Four fingers pull this part to close a toy hand, and it passes their pull to a rod through a spring. Datum: middle of the underside of the finger grip, at rest, Y up; mm.

- Handle: opening 85 wide, with a slot in each side, 3.5 from front to back, out to X ±48.25. The part slides down 20 and is stopped there. The top of the opening, Y 33 to 37.5, lets through only a cross: 6.7 wide and 12.5 thick, with arms 12.7 wide in all and 3.5 thick.
- Full squeeze: 300 N, spread along the grip.
- Spring: 8 across, fitted 61 long at 40 N, up to 92 N. It stands on a 9 × 0.8 washer, whose underside is at Y 61.5.
- Rod: 2.2, runs up from a head 5 across and 2 high under the washer. A 2 mm driver must reach the head from below.
- Passage into the post, at Y 59: from X −6.35 to 8.5, 12.5 thick.
- Fence: from Y 37.5 to 101 a rib in handle and post, 1.1 wide, stands 4.75 to 5.25 in front of the rod's axis.
- Between the grip and Y 37.5 it lies among the user's fingers: no slot over 4 wide, no spring within reach.
- A clicker's nose waits at X 7.4, Y 53.7.
- Yearly need: 100,000.

A grip 12 mm square is comfortable but too thick to mould solid. Pockets from both faces leave an I-section with a 1.4 mm web. At full squeeze, 300 × 89/8 = 3,340 N mm on a section modulus of about 170 mm³ gives 20 MPa, well under the 42 MPa at which ABS yields. Left solid round the driver's hole, the middle 6.2 mm of the grip would be up to 4.2 mm thick, and would sink. So each face has one more pocket there, 3.4 wide, 9 high and 2.7 deep. That leaves walls of 1.3 to 1.6 mm, and a section modulus of about 135 mm³ across the hole: 3,340/135 gives about 25 MPa at full squeeze. Tabs 3 mm thick slide in the handle's slots and stop the stroke.

The spring lies in a tray in the upper stem. The tray starts at Y 57.5, so after 20 mm of travel it is still at Y 37.5 and hidden. Below it is a plain shank, 6.2 mm wide with two thin fins. Its only slot, the driver's way, is 3.8 mm wide. The shank's edges are rounded, since they lie between two fingers.

The tray is open on one side, so spring, washer and rod are laid in together. The spring is too slender to stand straight by itself; the fence runs in the open side, and in the driver's way below it, and keeps the spring from bowing out. Seven teeth of 0.8 mm, at 2.4 mm pitch, work the clicker. One slide in the mould forms the driver's hole through the grip.

The part in build123d (millimetres):

```python
"""Trigger bar. The bar that the user's fingers pull, with a tab in each rail of the handle. Its stem is a finned shank under a toothed tray."""

import math
from build123d import *

RIB_DRAFT = 0.6
TRAY_DRAFT = 1
PLAY, SEAT = 0.25, 0.1  # between faces that slide, and faces that only locate
STROKE, PULLED = 20, 5.3  # in all, and to the half-open hand with 0.5 mm of slack
ROD_WIRE = 2.2
ROD_HEAD_D = 5
ROD_HEAD_H = 2
DRIVER_WAY = 3.6
ROD_SEAT = 3  # the slotted top wall, on which the overload spring bears
OVERLOAD_FITTED = 61
SEAT_WASHER_T = 0.8
TRAY_T, TRAY_WALL, LEDGE_T = 12, 1.3, 4  # the upper part of the trigger's stem, which houses that spring
HANDLE_EDGE_R = 4.5
OPENING_HIGH = 84
BAR_AT, BAR_W, BAR_H, BAR_T, BAR_EDGE_R, BAR_WALL, BAR_POCKETS = 51, 83.5, 12, 12, 1.3, 1.4, 4
TAB_L = 5.5
TAB_T = 3
STEM_W = 12.2
SHANK_EDGE_R = 0.7
TOOTH_ROOT, TOOTH_H, TOOTH_PITCH, TEETH = 7.2, 0.8, 2.4, 7
CLICKER_AT = 88.7
CLICKER_L = 16
SHANK_W, TRAY_AT = DRIVER_WAY + 2 * TRAY_WALL, OPENING_HIGH + HANDLE_EDGE_R + STROKE - BAR_AT
LEDGE_AT = TRAY_AT + LEDGE_T
STEM_H = LEDGE_AT + SEAT_WASHER_T + OVERLOAD_FITTED + ROD_SEAT


def tan(degrees):
    return math.tan(math.radians(degrees))


def oblong(x0, x1, y0, y1, z=0.0, radius=0.0):
    with BuildSketch(Plane.XY.offset(z)) as sketch:
        with Locations(((x0 + x1) / 2, (y0 + y1) / 2)):
            Rectangle(abs(x1 - x0), abs(y1 - y0))
        if radius:
            fillet(sketch.vertices(), radius)
    return sketch.sketch


def open_slot(width, y0, y1, top):
    """A slot with a round floor about the rod's axis, through a wall from y0 to y1."""
    radius = width / 2
    flare = radius + top * tan(TRAY_DRAFT)
    with BuildPart() as slot:
        with BuildSketch(Plane.XZ.offset(-y0)):
            with BuildLine():
                ThreePointArc((-radius, 0), (0, -radius), (radius, 0))
                Polyline((radius, 0), (flare, top), (-flare, top), (-radius, 0))
            make_face()
        extrude(amount=y1 - y0, dir=(0, 1, 0))
    return slot.part


def trigger_room():
    """The overload spring's tray: it presses on the top wall, and holds its washer down on the ledge. Below lie the rod's head and the driver's way."""
    half, top = STEM_W / 2 - TRAY_WALL, TRAY_T / 2
    with BuildPart() as room:
        extrude(oblong(-half, half, LEDGE_AT - SEAT / 2, STEM_H - ROD_SEAT + SEAT / 2, top, 0.5), TRAY_WALL - TRAY_T, taper=RIB_DRAFT)
        add(open_slot(ROD_WIRE + 2 * PLAY, STEM_H - ROD_SEAT - 1, STEM_H + 1, top))
        add(open_slot(ROD_HEAD_D + 2 * PLAY, LEDGE_AT - ROD_HEAD_H - 2 * PLAY, LEDGE_AT + 1, top))
        way = DRIVER_WAY / 2 + SEAT
        extrude(oblong(-way, way, BAR_H + SEAT, LEDGE_AT + 1, top), TRAY_WALL + SEAT - TRAY_T, taper=RIB_DRAFT)
    return room.part


def driver_hole(start=-1.0):
    """Through the middle of the bar, into the shank's slot."""
    with BuildPart() as hole:
        with BuildSketch(Plane.XZ.offset(-BAR_H - 1)):
            Circle(DRIVER_WAY / 2 - SEAT)
        extrude(amount=BAR_H + 1 - start, taper=-RIB_DRAFT)
    return hole.part


def shank_rib(width, thickness, radius):
    """Half of the shank, or of its fins; the long edges are rounded, since they lie between two fingers."""
    with BuildPart() as part:
        extrude(oblong(-width / 2, width / 2, BAR_H - BAR_WALL, TRAY_AT + 1), thickness / 2, taper=TRAY_DRAFT)
        fillet(part.edges().filter_by(Axis.Y).group_by(Axis.Z)[-1], radius)
    return part.part


pitch = (BAR_W - SHANK_W) / BAR_POCKETS
first = CLICKER_AT + CLICKER_L - (BAR_AT - PULLED) - TOOTH_PITCH / 2
with BuildPart() as bar:
    extrude(oblong(-BAR_W / 2, BAR_W / 2, 0, BAR_H, 0, 3), BAR_T / 2, taper=TRAY_DRAFT)
    fillet(bar.edges().group_by(Axis.Z)[-1], BAR_EDGE_R)
    extrude(oblong(-STEM_W / 2, STEM_W / 2, TRAY_AT, STEM_H, 0, 1), TRAY_T / 2, taper=TRAY_DRAFT)
    add(shank_rib(SHANK_W, TRAY_T, SHANK_EDGE_R))
    add(shank_rib(STEM_W, TAB_T, BAR_EDGE_R))
    for way in (-1, 1):
        extrude(oblong(way * (BAR_W / 2 - 3), way * (BAR_W / 2 + TAB_L), 0, BAR_H), TAB_T / 2)
    with BuildSketch():
        add(oblong(0, TOOTH_ROOT, first - TOOTH_PITCH / 2, first + (TEETH - 0.5) * TOOTH_PITCH))
        with Locations(*[(TOOTH_ROOT, first + k * TOOTH_PITCH) for k in range(TEETH)]):
            Trapezoid(0.9 * TOOTH_PITCH, TOOTH_H, 45, rotation=-90, align=(Align.CENTER, Align.MIN))
    extrude(amount=TAB_T / 2)
    with BuildSketch(Plane.XY.offset(BAR_WALL / 2)):
        with Locations(*[(way * (BAR_W + SHANK_W - 2 * BAR_WALL) / 4, BAR_H / 2) for way in (-1, 1)]), GridLocations(pitch, 0, BAR_POCKETS // 2, 1):
            RectangleRounded(pitch - BAR_WALL, BAR_H - 2 * BAR_WALL - 2 * SEAT, 1)
    extrude(amount=BAR_T / 2, taper=-RIB_DRAFT, mode=Mode.SUBTRACT)
    with BuildSketch(Plane.XY.offset(DRIVER_WAY / 2 + BAR_WALL + SEAT)):  # a shallow pocket over the driver's hole, so that the middle doesn't sink
        with Locations((0, BAR_H / 2)):
            RectangleRounded(SHANK_W - 2 * BAR_WALL, BAR_H - 2 * BAR_WALL - 2 * SEAT, 1)
    extrude(amount=BAR_T / 2, taper=-RIB_DRAFT, mode=Mode.SUBTRACT)
    mirror(about=Plane.XY)
    add(trigger_room(), mode=Mode.SUBTRACT)
    add(driver_hole(), mode=Mode.SUBTRACT)

result = bar.part
```
